- Lifts one corner of a toy quadcopter; turns anticlockwise seen from above.
- Datum: the rotor's axis, with heights above the floor.
- Lift: 0.33 N at 6,000 rpm, for about 3.5 mN m. Top speed 8,000 rpm.
- Drive peg: 4 mm round from z 71.95, with two flats 3 mm apart from z 77 to its top at z 80.7. A hole in the top takes a 1.4 mm screw with a 2.7 mm head.
- Bearing housing below ends at z 71.7.
- A guard passes underneath, up to z 71 near the hub and z 74 at radius 57. Its ring comes within 61.5 mm of the axis.
- It hits walls, furniture and fingers, and should bend before it breaks or hurts.
- 200,000 a year, plus spares.

A blade that must bend and recover points to polypropylene, moulded in one piece with its hub.

Two blades reach 57.5 mm, which leaves about 4 mm to the guard for bending. The chord is widest, about 18 mm, at radius 15 and falls to 10 mm near the tip. The pitch falls from 22 to 17 degrees, since the outer blade moves faster. Sections are slightly cambered and thin from 1.15 mm to 0.9 mm outward. The leading edge is the higher one. The lift is an estimate, to be measured before the mould is cut.

The blades sit at the top of an 11 mm hub, so their lowest edges stay at about z 77, above the guard. The hub's socket follows the peg and its flats with 0.05 mm of clearance a side, so the flats carry the torque. A floor 1.1 mm thick lies between the peg's top and the screw head, which is sunk in a recess. The hub ends at z 72.1, clear of the housing, with a wider mouth to lead it on.

The model, in build123d:

```python
"""Anticlockwise propeller."""

import math
from build123d import *

DRAFT = 1.0
SMALL_HEAD = 2.7
SMALL_CLEAR = 1.6
BUSH_PROUD = 0.2
END_PLAY = 0.25  # between the bearing housing and the foot of the drive peg, here called the adapter
CROWN_TOP = 71.5
ADAPTER_FOOT = CROWN_TOP + BUSH_PROUD + END_PLAY
BLADE_ROOT = [(0, 3.8, 83.2, -3.8, 83.2, 1.8), (4.5, 4.2, 83.5, -4.6, 82.2, 1.6), (10, 5.2, 83.8, -7.6, 79.6, 1.35), (15, 6, 83.9, -10.6, 77.2, 1.15)]
BLADE = [BLADE_ROOT[-1], (28, 5.6, 83.7, -9, 78.2, 1.05), (42, 4.7, 83.4, -7.1, 79.3, 0.95), (54, 3.9, 83.1, -5.4, 80.3, 0.9)]
BLADE_TIP = [BLADE[-1], (56, 3.7, 83.05, -4.2, 80.8, 0.9), (57.4, 3.1, 83, -1.2, 82, 0.9)]
CAMBER = 0.06
PROP_HUB_D, PROP_FOOT, PROP_SEAT = 6, 72.1, 81.8
PROP_MOUTH_D, PROP_MOUTH_TOP = 4.9, 72.9  # the hub's mouth leads the drive peg in and clears the mark that moulding leaves on it
ADAPTER_D, ADAPTER_FLATS, ADAPTER_STEP, ADAPTER_TOP = 4, 3, 77, 80.7


def pillar(x, y, d, z0, z1, draft=DRAFT):
    """Round, d across at z0, and narrowing toward z1 by the draft (widening, if that is negative)."""
    h, base = abs(z1 - z0), Plane((x, y, z0), x_dir=(1, 0, 0), z_dir=(0, 0, z1 - z0))
    return Solid.make_cone(d / 2, d / 2 - h * math.tan(math.radians(draft)), h, base) if draft else Solid.make_cylinder(d / 2, h, base)


def slab(x0, x1, y0, y1, z0, z1, draft=DRAFT):
    """Square, with these sides at z0, and narrowing toward z1 in the same way."""
    lean = abs(z1 - z0) * math.tan(math.radians(draft))
    rims = [Wire.make_polygon([(x0 + k, y0 + k, z), (x1 - k, y0 + k, z), (x1 - k, y1 - k, z), (x0 + k, y1 - k, z)]) for k, z in ((0, z0), (lean, z1))]
    walls = [Face(Wire.make_polygon([a @ 0, a @ 1, b @ 1, b @ 0])) for a, b in zip(*(rim.order_edges() for rim in rims))]
    return sewn([*walls, *map(Face, rims)])


def sewn(faces):
    return Solid(Shell(faces)).fix()


def adapter_form(grow):
    """Round below, with two flats above that drive the propeller, so its screw carries only the lift."""
    with BuildPart() as form:
        add(pillar(0, 0, ADAPTER_D + 2 * grow, ADAPTER_FOOT, ADAPTER_TOP, 0.6))
        for side in (-1, 1):
            y = side * (ADAPTER_FLATS / 2 + grow + 1)
            add(slab(-3, 3, y - 1, y + 1, ADAPTER_STEP + grow, ADAPTER_TOP + 1, -0.6), mode=Mode.SUBTRACT)
        chamfer(form.faces().sort_by(Axis.Z)[-1].edges(), 0.3 - 2 * grow)
    return form.solid()


def camber_point(row, t):
    """A point of a blade section's middle line, from the edge on +y (0) to the edge on -y (1); the first is the leading edge where r is positive, and the trailing edge where it is negative."""
    r, y0, z0, y1, z1, _ = row
    return Vector(r, y0 + (y1 - y0) * t, z0 + (z1 - z0) * t + 4 * t * (1 - t) * CAMBER * (y0 - y1) * min(abs(r) / BLADE[0][0], 1))


def aerofoil(row):
    turns = [math.radians(270 + 22.5 * k) for k in range(16)]
    swell = lambda a: math.copysign(abs(round(math.sin(a), 9)) ** 0.45, math.sin(a)) * row[5] / 2
    points = [camber_point(row, (1 - math.cos(a)) / 2) + Vector(0, 0, swell(a)) for a in turns]
    return Wire([Edge.make_spline(points, periodic=True, parameters=list(range(17)))])


def blade_spans():
    """The rows from tip to tip, in five smooth spans; the second blade is the first one turned by half a turn."""
    turned = lambda rows: [(-r, -y1, z1, -y0, z0, thick) for r, y0, z0, y1, z1, thick in reversed(rows)]
    return [turned(BLADE_TIP), turned(BLADE), turned(BLADE_ROOT[1:]) + BLADE_ROOT, BLADE, BLADE_TIP]


spans = blade_spans()
skin = [face for rows in spans for face in Shell.make_loft([aerofoil(row) for row in rows]).faces()]
with BuildPart() as propeller:
    add(sewn([*skin, Face(aerofoil(spans[0][0])), Face(aerofoil(spans[-1][-1]))]))
    add(pillar(0, 0, PROP_HUB_D + 0.2, BLADE_ROOT[0][2] + 0.2, PROP_FOOT, 0.6))
    add([pillar(0, 0, PROP_MOUTH_D, PROP_MOUTH_TOP, PROP_FOOT, -DRAFT), pillar(0, 0, PROP_MOUTH_D, PROP_MOUTH_TOP, PROP_MOUTH_TOP + 0.6, 45)], mode=Mode.SUBTRACT)
    add([adapter_form(0.05), pillar(0, 0, SMALL_CLEAR, ADAPTER_TOP, PROP_SEAT, 0), pillar(0, 0, SMALL_HEAD + 0.5, PROP_SEAT, PROP_SEAT + 4, -DRAFT)], mode=Mode.SUBTRACT)

result = propeller.part
```
